- Cover under the floor of a bench mill. It keeps fingers off the belt, and comes off with a tool when the belt is changed or tightened.
- Datum: the centre of the opening's front end, x along the opening, y to the left seen from above; mm.
- The opening in the steel floor is a round-ended slot, 82 wide, with end centres at x 0 and 202.5.
- M4 threads in the floor: x 40.5 and 162, y ±52.
- The floor's front edge passes 51 from the datum. A rubber foot, 28 across, stands at about (264, 31).
- The pulleys turn 5.5 mm above the floor's underside; the bench is 22 mm below it.
- Someone lifting the 19.7 kg mill may press a hand on the cover with half its weight, 97 N.
- Out of sight, but spilt detergent or ethanol can reach it.
- We need 400 a year.

A flat plate is enough, laser cut from 1.5 mm galvanised sheet. The zinc is already on it, and a hidden part needs no paint. The laser leaves the cut edges sharp, and a lifting hand meets them, so they are broken by 0.3 mm after cutting; the model draws them square. This bares only a narrow strip of steel, which the zinc beside it protects.

The plate overlaps the opening by 6 mm all round, so a lifting hand presses it against the floor. Across the 82 mm opening, over a hand's width of 80 mm, the stress is 97 × 82 / 4 / (80 × 1.5² / 6) = 66 MPa, which mild sheet stands.

The screws lie 11 mm outside the opening, to leave floor for their nuts. Four ears, 16 mm wide, reach out to them. If the whole plate were as wide as the ears, 60 mm from its middle line, it would project past the floor's front edge at 51 mm and run into the rear foot, whose near side is 55 mm from the end's centre. At 47 mm it clears both.

The holes are 4.5 mm, for M4.

The model, in CadQuery:

```python
"""Belt hatch, lying as in the mill, with its underside on z = 0.

The brief's datum is at (0, 55) here, and its x is turned 106 degrees from this x, anticlockwise seen from above.
"""

import cadquery as cq

SIDES = (-1, 1)  # right and left of the opening's middle line, seen from above
CLEAR = {3: 3.4, 4: 4.5, 5: 5.5, 6: 6.6, 8: 9}  # screw holes
SHEET = 1.5
BREAK = 0.3  # the cut edges are broken so far after cutting, and drawn square
HATCH_W, HATCH_LAP, HATCH_EAR, HATCH_SCREW_OFF = 82, 6, 16, 52  # opening under the belt and the motor's screws
SHAFT_Y = 55
CENTRES = 192.5
MOTOR_ANGLE = 16
TENSION = 20
BELT_LINE = cq.Workplane("XY", origin=(0, SHAFT_Y, 0)).transformed(
    rotate=(0, 0, 90 + MOTOR_ANGLE)
)  # x runs from the shaft to the motor
HATCH_L = CENTRES + TENSION / 2
HATCH_ROWS = (HATCH_L / 5, HATCH_L * 4 / 5)
HATCH_SCREWS = [(x, s * HATCH_SCREW_OFF) for x in HATCH_ROWS for s in SIDES]


def hatch_outline(lap=0):
    width = HATCH_W + 2 * lap
    return BELT_LINE.pushPoints([(HATCH_L / 2, 0)]).slot2D(HATCH_L + width, width)


plate = hatch_outline(HATCH_LAP).extrude(SHEET)
ears = (
    BELT_LINE.pushPoints([(x, 0) for x in HATCH_ROWS])
    .slot2D(2 * HATCH_SCREW_OFF + HATCH_EAR, HATCH_EAR, 90)
    .extrude(SHEET)
)

result = (
    plate.union(ears)
    .pushPoints(HATCH_SCREWS)
    .circle(CLEAR[4] / 2)
    .cutBlind(SHEET)
)
```
